The yoke carries a drone's camera head between a motor and a bearing, and is itself turned by the roll motor. Datum: where tilt and roll axes cross; x port, y aft, z up, in mm.

- Head: about 65 g, sides at x ±22, sweeps a 25.6 radius.
- Tilt motor base: 19.6 x 2.6, inner face at x 22.9.
- Idler bearing: 9 x 4, inner face at x -23.2.
- Tilt stop: 2 x 8 pin at y -7.5, z 0, reaching in to x -19.2.
- Roll motor's rotor: 17.5 x 5, front face at y 29.
- Roll stops: one lug above the roll axis meets a level face at z 5, 10.5 to 12.4 to either side of the axis, at 45° each way.
- Parking magnets: 3 x 3, face at (-22.3, -4.4, 5.3); 2 x 3, face at (11.1, 33.4, -3.8).
- Round covers close both ends at x ±31, with 19.6 plugs.
- A ribbon and a 1.2 mm cable run from the roll axis to either end.

Motors peak at 0.015 N·m. 100,000 a year.

Bearing and motor must stay in line, and every gram here has to be turned, so the yoke is one A380 die casting.

Two round pods, 22 mm across, start at x ±22.4 and leave the head 0.4 mm a side. The port pod is bored through for the tilt motor, which goes in from outside. The starboard pod has the idler bearing's seat, reamed after casting because the cast hole has draft.

Bars about 5 mm thick and 12 mm high lead round the head to a cup for the roll motor's rotor. The cup's front is at y 27.6, 2 mm clear of the swept head. The bars' flat top at z 5 is the roll stop.

Each bar has a channel about 2 mm wide, open at the top, so that the leads are laid in and not threaded. Three slides form pods and cup; the holes for pin and magnets are drilled.

The model, in CadQuery:

```python
"""Yoke."""

import math
import cadquery as cq

DRAFT = 0.7
GIMBAL_BELL = (17.5, 5)
GIMBAL_BASE = (19.6, 2.6)
GIMBAL_MOTOR_H = 8
ROLL_SEAT = 37
COLLAR_R, COLLAR_X, POD_X = 11, 22, (22.4, 31)
IDLER_X = 23.2
IDLER_BEARING = (9, 4)
TILT_RANGE = (-135, 100)
TILT_PIN = (2, 8, 7.5)
YOKE_TOP = 5
ROLL_MAGNET = (2, 11.7, -19)
TILT_MAGNET = (3, 6.9, -18)
MAGNET_L, MAGNET_GAP, MAGNET_PLAY = 3, 0.3, 0.05


def tan(degrees):
    return math.tan(math.radians(degrees))


def polar(r, degrees):
    return r * math.cos(math.radians(degrees)), r * math.sin(math.radians(degrees))


def outline(plane, points):
    """A closed wire through (u, v) or (u, v, soft); each soft corner is eased over that length."""
    spots = [cq.Vector(p[0], p[1]) for p in points]
    sketch = plane.moveTo(*points[0][:2])
    for k in range(1, len(points)):
        here = spots[k]
        if len(points[k]) == 2:
            sketch = sketch.lineTo(here.x, here.y)
            continue
        ease = points[k][2]
        start = here + (spots[k - 1] - here).normalized() * ease
        end = here + (spots[(k + 1) % len(spots)] - here).normalized() * ease
        sketch = sketch.lineTo(start.x, start.y).tangentArcPoint((end.x, end.y), relative=False)
    return sketch.close()


def inset(points, by):
    """The polygon with every side moved inward."""
    ring = points[1:] + points[:1]
    way = math.copysign(1, sum(a[0] * b[1] - b[0] * a[1] for a, b in zip(points, ring)))
    normals = [cq.Vector(a[1] - b[1], b[0] - a[0]).normalized() * way for a, b in zip(points, ring)]
    moves = [(normals[k - 1] + n) * (by / (1 + normals[k - 1].dot(n))) for k, n in enumerate(normals)]
    return [(p[0] + m.x, p[1] + m.y, *(max(s - 0.7 * by, 0.3) for s in p[2:])) for p, m in zip(points, moves)]


def prism(points, z0, z1, draft):
    """The polygon at z0 drawn to z1, growing smaller by the draft."""
    foot = outline(cq.Workplane("XY", origin=(0, 0, z0)), points)
    top = inset(points, abs(z1 - z0) * tan(draft))
    return outline(foot.workplane(offset=z1 - z0), top).loft(ruled=True)


def drafted_bore(d, high, draft, foot, way):
    """A round hole, d across at its foot and wider toward its mouth."""
    return cq.Workplane(obj=cq.Solid.makeCone(d / 2, d / 2 + high * tan(draft), high, cq.Vector(*foot), cq.Vector(*way)))


ROLL_HOUSING = (ROLL_SEAT - GIMBAL_BASE[1], ROLL_SEAT + 4.5)
YOKE_BACK = 32.7
ROLL_MAGNET_Y = (YOKE_BACK + ROLL_HOUSING[0]) / 2
YOKE_CUP = (ROLL_SEAT - GIMBAL_MOTOR_H - 1.4, ROLL_SEAT - GIMBAL_MOTOR_H + GIMBAL_BELL[1])


def yoke_channel():
    return prism([(27, 8), (28.9, 8), (27.2, 21.6), (19.4, 31.3), (12, 31.3), (12, 29.2), (18.8, 29.2), (25.2, 21)], -1.2, 12, -1)


def yoke_slot():
    """The cables leave the roll axis here."""
    start = YOKE_CUP[0] - 1
    high = 50 - start
    grow = 2 * high * tan(DRAFT)
    return (
        cq.Workplane("XZ", origin=(0, start, 0))
        .rect(28, 2)
        .workplane(offset=-high)
        .rect(28 + grow, 2 + grow)
        .loft(ruled=True)
    )


def ridge(at):
    """What is taken off a face so that it draws both ways from the parting."""
    return [(at - 1, -12), (at + 0.2, -12), (at, 0), (at + 0.2, 12), (at - 1, 12)]


def yoke_blank():
    """Bears the camera on both sides: tilt motor to port, idler to starboard."""
    bar = [(30.4, 7), (28.6, 22.2, 2), (20.1, YOKE_BACK, 2), (7, YOKE_BACK), (7, YOKE_CUP[0] + 0.25), (18.2, YOKE_CUP[0] + 0.25, 1), (23.8, 20.4, 1), (25.2, 7)]
    collar = (
        cq.Workplane("YZ", origin=(POD_X[0], 0, 0))
        .circle(COLLAR_R)
        .extrude(POD_X[1] - POD_X[0])
        .faces(">X")
        .chamfer(0.4)
    )
    arm = collar.union(prism(bar, 0, YOKE_TOP, 1.2)).union(prism(bar, 0, -7, 1.2))
    cup = (
        cq.Workplane("ZX", origin=(0, YOKE_CUP[0], 0))
        .circle((GIMBAL_BELL[0] + 3) / 2)
        .extrude(YOKE_CUP[1] - YOKE_CUP[0])
    )
    yoke = cup.union(arm).union(arm.mirror("YZ"))

    roll_seat = ROLL_SEAT - GIMBAL_MOTOR_H
    yoke = yoke.cut(drafted_bore(GIMBAL_BELL[0] + 0.06, 36 - roll_seat, DRAFT, (0, roll_seat, 0), (0, 1, 0)))
    tilt_seat = POD_X[0] - 0.1
    yoke = yoke.cut(drafted_bore(GIMBAL_BASE[0] + 0.04, 32 - tilt_seat, 0.55, (tilt_seat, 0, 0), (1, 0, 0)))

    seat = IDLER_X + IDLER_BEARING[1]
    yoke = yoke.cut(drafted_bore(GIMBAL_BASE[0] + 0.12, 32 - seat, 0.55, (-seat, 0, 0), (-1, 0, 0)))
    yoke = yoke.cut(cq.Workplane("YZ", origin=(-28, 0, 0)).circle((IDLER_BEARING[0] + 0.04) / 2).extrude(28 - IDLER_X))
    yoke = yoke.cut(cq.Workplane("YZ", origin=(-28, 0, 0)).circle(7.4 / 2).extrude(6))

    channel = yoke_channel()
    yoke = yoke.cut(channel).cut(channel.mirror("YZ")).cut(yoke_slot())
    cup_ridge = cq.Workplane("YZ").polyline(ridge(YOKE_CUP[0])).close().extrude(11, both=True)
    pod_ridge = cq.Workplane("XZ").polyline(ridge(POD_X[0] + 0.01)).close().extrude(12, both=True)
    return yoke.cut(cup_ridge).cut(pod_ridge).cut(pod_ridge.mirror("YZ"))


def make_yoke():
    tilt_pin = (
        cq.Workplane("YZ", origin=(-28, -TILT_PIN[2], 0))
        .circle((TILT_PIN[0] + 0.05) / 2)
        .extrude(6)
    )

    d, r, angle = ROLL_MAGNET
    x, z = polar(r, angle)
    roll_magnet = (
        cq.Workplane("ZX", origin=(x, ROLL_MAGNET_Y - MAGNET_GAP / 2 - MAGNET_L, z))
        .circle((d + MAGNET_PLAY) / 2)
        .extrude(MAGNET_L)
    )

    # At the stop the magnets are half a diameter apart, and pull hardest.
    d, r, angle = TILT_MAGNET
    y, z = polar(r, angle - TILT_RANGE[0] + math.degrees(d / 2 / r))
    tilt_magnet = (
        cq.Workplane("YZ", origin=(-COLLAR_X - MAGNET_GAP - MAGNET_L, y, z))
        .circle((d + MAGNET_PLAY) / 2)
        .extrude(MAGNET_L)
    )
    return yoke_blank().cut(tilt_pin).cut(roll_magnet).cut(tilt_magnet)


result = make_yoke()
```
